- Lets gas from sealed battery packs leave the closed hull of a survey boat, and keeps spray out together with its cap.
- Datum: the part's seat on the deck gasket.
- Deck: 20.5 mm hole. Below the seat lie 1.6 mm of gasket, 3 mm of deck, a 3 mm backing plate and an M20 × 1.5 panel nut 5 mm thick.
- The gasket is 34 mm across.
- Cap: screws on with an M20 × 1.5 thread 12 mm deep. Its skirt, 29 mm inside, hangs 16 mm below the cap's seat.
- Air must enter at least 60 mm above the deck, behind that skirt.
- Exposed to sun, rain and river water; no load beyond knocks.
- One per boat, 60 yearly.

Acetal bar turns cleanly, takes a good thread and doesn't corrode, so the part comes off the lathe with only one cross hole to add. The bar is black, coloured with carbon black, because natural acetal chalks and cracks in the sun.

The foot is threaded to 14 mm below the seat. Gasket, deck, plate and nut take 12.6 mm of that. A 34 mm flange covers the gasket.

A 24 mm neck rises to the cap's seat at 83 mm. Above it, an 11 mm end, threaded over its upper 8 mm, fits the 12 mm deep cap. The skirt then reaches down to 67 mm. A 6 mm hole drilled right across at 76 mm makes two ports, whose lower edge is 6 mm above the skirt's mouth, so spray has to turn upward to reach them. The gap between neck and skirt is 2.5 mm.

The 12 mm bore runs the full 108 mm and is drilled from both ends. It leaves 2.8 mm of wall at the thread reliefs.

The part in CadQuery (millimetres):

```python
"""Vent stack."""

import cadquery as cq

VENT_THREAD = 20
VENT_BORE = 12
VENT_TOP, VENT_SEAT, VENT_PORT_Z, VENT_PORT_D = 94, 83, 76, 6
VENT_FOOT = [(18, -14), (VENT_THREAD, -13), (VENT_THREAD, -3), (17.6, -3), (17.6, 0), (34, 0), (34, 3), (33, 3.5)]
VENT_NECK = [(18, VENT_TOP), (VENT_THREAD, VENT_TOP - 1), (VENT_THREAD, VENT_SEAT + 3), (17.6, VENT_SEAT + 3), (17.6, VENT_SEAT), (24, VENT_SEAT), (24, 3.5)]


def turned(profile):
    """A solid of revolution from (diameter, place) points."""
    corners = [(d / 2, s) for d, s in profile]
    return cq.Workplane("XZ").polyline(corners).close().revolve(360, (0, 0, 0), (0, 1, 0))


stack = turned([(VENT_BORE, VENT_FOOT[0][1]), *VENT_FOOT, *VENT_NECK[::-1], (VENT_BORE, VENT_TOP)])
port = cq.Workplane("YZ", origin=(0, 0, VENT_PORT_Z)).circle(VENT_PORT_D / 2).extrude(15, both=True)

result = stack.cut(port)
```
